A 2.4 m machine folds its mast forward for transport, about a level axis. One pivot a side carries it.

From the inside outward, each pivot passes through a 10 mm pad and the mast's 3 mm wall, which are welded together, then a 1 mm gap, then the chassis' 8 mm cheek. All three are reamed to 22 mm in line. A steel nut, threaded M10 and 35 mm across, is welded behind the pad and closes the bore. An M10 button-head screw, with a 17.5 mm head, comes in from outside.

With the mast folded, each pivot takes 4.6 kN across its axis. It turns through 90° only a few times a year, but must come out with hand tools, and the mast must never be clamped to the cheek. 800 a year.

A screw thread should not carry 4.6 kN in a clearance hole, so the load goes through a plain sleeve and the M10 screw only holds it in. The sleeve is 21.94 mm outside, 0.06 under the reamed bores, and is tapped M12 x 1 right through. The thread leaves a section of 265 mm², so the shear is 17 N/mm²; in the 8 mm cheek it presses with 26 N/mm². Free-cutting steel is ample, and it is turned, drilled, tapped and parted off from bar.

Length does the rest. The stack from nut to the cheek's outer face is 22 mm, and the sleeve is 22.5. The screw therefore clamps only the sleeve onto the nut. The sleeve stands 0.5 mm proud of the cheek, and the 17.5 mm head is smaller than the bore, so nothing grips the cheek and the mast stays free to swing.

Both outer edges have 0.5 mm chamfers to find their way through three plates. Zinc plating keeps it from rusting in.

The sleeve's thread is there for hand tools, which find no hold to draw out a sleeve with a plain hole. The nut closes the bore behind it, the 0.5 mm that stands out is all chamfer, and a punch through the nut's M10 thread meets only the hole. With the M10 screw out, an M12 x 1 screw turned halfway into the sleeve pulls it. The tapping size is 11 mm, so the M10 screw still passes. The program draws the thread as a plain 12 mm hole.

The part in OpenSCAD (millimetres):

```openscad
// Fold pivot. Carries the mast in shear, 4.6 kN when folded; its screw only draws it onto the nut.

$fn = 96;

LEAD = 0.5;  // lead-in chamfer
PLATE_T = 10;
CHEEK_T = 8;
MAST_Y = 118;
MAST_T = 3;
MAST_IN = MAST_Y - MAST_T;
FOLD_PIN_D = 22;
FOLD_FIT = 0.06;
FOLD_PULL_D = 12;  // M12 x 1 right through, for a screw that pulls the sleeve out: drill 11; drawn at its nominal size
CHEEK_Y = MAST_Y + 1 + CHEEK_T / 2;

FOLD_PIN_L = CHEEK_Y + CHEEK_T / 2 + 0.5 - (MAST_IN - PLATE_T);

module pivot() {
    r = (FOLD_PIN_D - FOLD_FIT) / 2;
    bore_r = FOLD_PULL_D / 2;
    rotate_extrude()
        polygon([
            [bore_r, 0],
            [r - LEAD, 0],
            [r, LEAD],
            [r, FOLD_PIN_L - LEAD],
            [r - LEAD, FOLD_PIN_L],
            [bore_r, FOLD_PIN_L]
        ]);
}

pivot();
```
